Grippers are bolted to the end of a robot's wrist. This part carries them and turns with the last reducer. Distances count from the tool face.

- Tool side: ISO 9409-1-125. M10 threads and one 10 H7 pin hole on a 125 mm circle, and an 80 H7 pilot. Users want as many threads as fit.
- Reducer side: the output face, 120 mm in diameter, lies at 22 mm. It has twelve M8 threads, 16 mm deep, on a 98 mm circle, and a 6 mm dowel at radius 49 mm, midway between two of them. The reducer's fixed case begins at 26 mm.
- A hose tube of 40 mm outside diameter is pressed through the middle.
- A shaft seal, 140 mm inside, sits in a fixed ring that begins at 14 mm. It must run on this part.
- Load 130 kg, 800 N m of tilt, 1,225 N m peak torque.
- A 5 mm gauge pin at radius 85 mm, in line with the dowel, goes through this part into the fixed ring and sets zero.
- Dust, splashing water. 300 a year.

Threads that see many tool changes, and a seal that runs on the part, both ask for steel. I turn the flange from C45, harden the seal's track by induction, grind it, and blacken the rest.

The rim is 180 mm across and 12 mm thick, and ends 2 mm short of the fixed ring. The standard's rim is 160 mm, which leaves no room for the gauge pin, so tools must centre in the pilot. Behind it a 140 mm neck is the seal's track. A 120 mm recess, 3 mm deep, centres the flange on the reducer.

Twelve M8 screws stand at 15° between the tool's holes, so the 125 mm circle has room for eleven M10 threads and the pin hole. Their heads lie in counterbores 9 mm deep. Their holes come out behind the shaft seal, so the screws go in with a locking sealant on their threads and also under their heads, where it keeps water out. Each must pass 1,225 / (12 × 0.049) = 2.1 kN by friction, which asks about 14 kN of clamping.

The M10 threads are 14 mm deep, and their drill points stay inside the 25 mm section. The 80 mm pilot is 8 mm deep, with the 40 mm bore for the tube behind it.

CAD program (FreeCAD, mm):

```python
"""Tool flange. The origin is the wrist centre: the tool face is at z = -228, and the reducer lies toward +z."""

import math

import FreeCAD as App
import Part
from FreeCAD import Vector


def top(z):
    return App.Placement(Vector(0, 0, z), App.Rotation())


def under(z):
    return App.Placement(Vector(0, 0, z), App.Rotation(Vector(1, 0, 0), 180))


def polar(radius, angle):
    return (radius * math.cos(math.radians(angle)), radius * math.sin(math.radians(angle)))


def circle_of(count, d, first=0):
    return [polar(d / 2, first + 360 * k / count) for k in range(count)]


def dowel_hole(face, pin):
    return drill(face, [pin], DOWEL, DOWEL_SINK + 1, "ream")


def zero_hole(face, x=0, y=0, depth=8):
    """With its axis at zero, a gauge pin goes through such a hole in one link into its twin in the other."""
    return drill(face, [(x, y)], ZERO_PIN, depth, "ream")


FLANGE_OUT = 228
LEAD = 0.6  # lead-in chamfers
CLEAR = {3: 3.4, 4: 4.5, 5: 5.5, 6: 6.6, 8: 9, 10: 11, 12: 13.5, 16: 17.5}
PITCH = {3: 0.5, 4: 0.7, 5: 0.8, 6: 1, 8: 1.25, 10: 1.5, 12: 1.75, 16: 2, 20: 2.5, 27: 2}
TAP_DRILL = {3: 2.5, 4: 3.3, 5: 4.2, 6: 5, 8: 6.8, 10: 8.5, 12: 10.2, 16: 14, 20: 17.5, 27: 25}
ZERO_PIN = 5
J6_ZERO = 85
J6_CARRIER = 120
J6_LEVEL = 53
J6_OUT_SPOTS = circle_of(12, 98, 15)
J6_OUT_PIN = (49, 0)
DOWEL, DOWEL_SINK = 6, 8  # each flange is centred by a pilot and clocked by one dowel
J6_SEAL_BORE = 40
FLANGE_SEAL_BORE = 140
DRUM_FACE = -153
J6_FACE = DRUM_FACE - J6_LEVEL
TOOL_SPOTS = circle_of(12, 125)


def half_section():
    """The section of the flange, to be revolved about z."""
    start, end = -FLANGE_OUT, J6_FACE + 3
    rim, pilot = 180 / 2, FLANGE_SEAL_BORE / 2
    recess, bore, seat = 80 / 2, J6_SEAL_BORE / 2, J6_CARRIER / 2
    outside = [
        (rim - LEAD, start), (rim, start + LEAD), (rim, -216 - LEAD), (rim - LEAD, -216),
        (pilot, -216), (pilot, end - LEAD), (pilot - LEAD, end),
    ]
    inside = [
        (recess + LEAD, start), (recess, start + LEAD), (recess, -220),
        (bore + LEAD, -220), (bore, -220 + LEAD), (bore, J6_FACE - LEAD), (bore + LEAD, J6_FACE),
        (seat, J6_FACE), (seat, end - LEAD), (seat + LEAD, end),
    ]
    return outside + inside[::-1]


def revolve(points):
    """Turns a closed (radius, z) outline about z."""
    corners = [Vector(r, 0, z) for r, z in points]
    face = Part.Face(Part.makePolygon(corners + corners[:1]))
    return face.revolve(Vector(0, 0, 0), Vector(0, 0, 1), 360)


def ream_drill(d):
    return d - (0.2 if d <= 13 else 0.5)


def drilled_depth(d, depth, kind):
    """How deep the drill's full diameter goes."""
    return depth + (3 * PITCH[d] if kind == "tap" else 0.5 if kind == "ream" else 0)


def hole_shape(d, depth, kind, head):
    r, deep = d / 2, drilled_depth(d, depth, kind)
    points = [(0, 0)]
    if head:
        points += [(head[0] / 2, 0), (head[0] / 2, -head[1]), (r, -head[1])]
    else:
        points += [(r, 0)]
    points += [(r, -depth)]
    if deep > depth:
        core = TAP_DRILL[d] / 2 if kind == "tap" else ream_drill(d) / 2
        points += [(core, -depth), (core, -deep)]
        deep += core / math.tan(math.radians(59))
    points += [(0, -deep)]
    return revolve(points[::-1])


def drill(face, spots, d, depth, kind="clear", head=None):
    """The cutters for equal holes that go into a face."""
    hole = hole_shape(d, depth, kind, head)
    cutters = []
    for x, y in spots:
        place = face * App.Placement(Vector(x, y, 0), App.Rotation())
        cutters.append(hole.transformed(place.toMatrix()))
    return cutters


TOOL_FACE = under(-FLANGE_OUT)

holes = drill(TOOL_FACE, J6_OUT_SPOTS, CLEAR[8], FLANGE_OUT + J6_FACE, head=(14, 9))
holes += drill(TOOL_FACE, TOOL_SPOTS[1:], 10, 14, "tap")
holes += drill(TOOL_FACE, TOOL_SPOTS[:1], 10, 12, "ream")
holes += zero_hole(TOOL_FACE, J6_ZERO, depth=13)
holes += dowel_hole(top(J6_FACE), J6_OUT_PIN)

piece = revolve(half_section())
result = piece.cut(holes)
Part.show(result)
```
